- Seals the cover of an electrical control box on a drilling machine against oil mist, splashes and dust.
- The box's rim is a rectangle, 430 x 290 mm outside, of sheet 1.5 mm thick.
- With the cover screwed down, 1.5 mm remains between rim and cover.
- The cover's flat inside measures 431 x 291 mm; beyond that its bends begin.
- Four hexagonal pillars stand inside, centred 197 mm and 127 mm from the middle lines. They reach 5.8 mm outward along the long side and 5 mm along the short one, and must touch the cover directly.
- The cover comes off for service and goes back on with the same seal.
- One per machine, 300 a year.

The gap is set by the pillars, not by the screws, so the seal only has to be soft and a little thicker than the gap. I choose 2 mm closed-cell NBR foam, because open cells would soak up the oil and let it through, and NBR withstands it: the rim presses it to 1.5 mm, a quarter of its thickness, all the way round.

It is one frame without joints, cut from self-adhesive sheet and stuck to the cover, so it comes away with the cover and returns to the same place. Outside it fills the cover's flat, 431 x 291 mm; larger, it would climb the bends. The opening is 412 x 272 mm. That leaves a band 9.5 mm wide, easy to handle and to stick, and passes the pillars with 3 mm to spare, so no foam gets between them and the cover.

The part in build123d (millimetres):

```python
"""Box gasket. z = 0 is the cover's outer face, and z points into the box; the gasket sticks to the inner face, at z = 1.5."""

from build123d import *

CUT = Mode.SUBTRACT
BOX_W = 430
BOX_H = 290
BOX_SHEET = 1.5
GASKET_T = 2


def outline(points, plane=Plane.XY, r=0):
    with BuildSketch(plane) as sketch:
        Polygon(*points, align=None)
        if r:
            fillet(sketch.vertices(), r)
    return sketch.sketch


def prism(points, plane, start, end, mode=Mode.ADD, r=0):
    extrude(outline(points, plane.offset(start), r), end - start, dir=plane.z_dir, mode=mode)


def corners(u0, u1, v0, v1):
    return [(u0, v0), (u1, v0), (u1, v1), (u0, v1)]


def block(x0, x1, y0, y1, z0, z1, mode=Mode.ADD, r=0, on=Location()):
    """A box between planes; r rounds its edges along z."""
    prism(corners(x0, x1, y0, y1), Plane(on), z0, z1, mode, r)


def pad(width, height, z0, z1, mode=Mode.ADD, r=0, on=Location()):
    block(-width / 2, width / 2, -height / 2, height / 2, z0, z1, mode, r, on)


with BuildPart() as part:
    pad(BOX_W + 1, BOX_H + 1, BOX_SHEET, BOX_SHEET + GASKET_T, r=1)
    pad(BOX_W - 18, BOX_H - 18, BOX_SHEET, BOX_SHEET + GASKET_T, CUT, r=2)

result = part.part
```
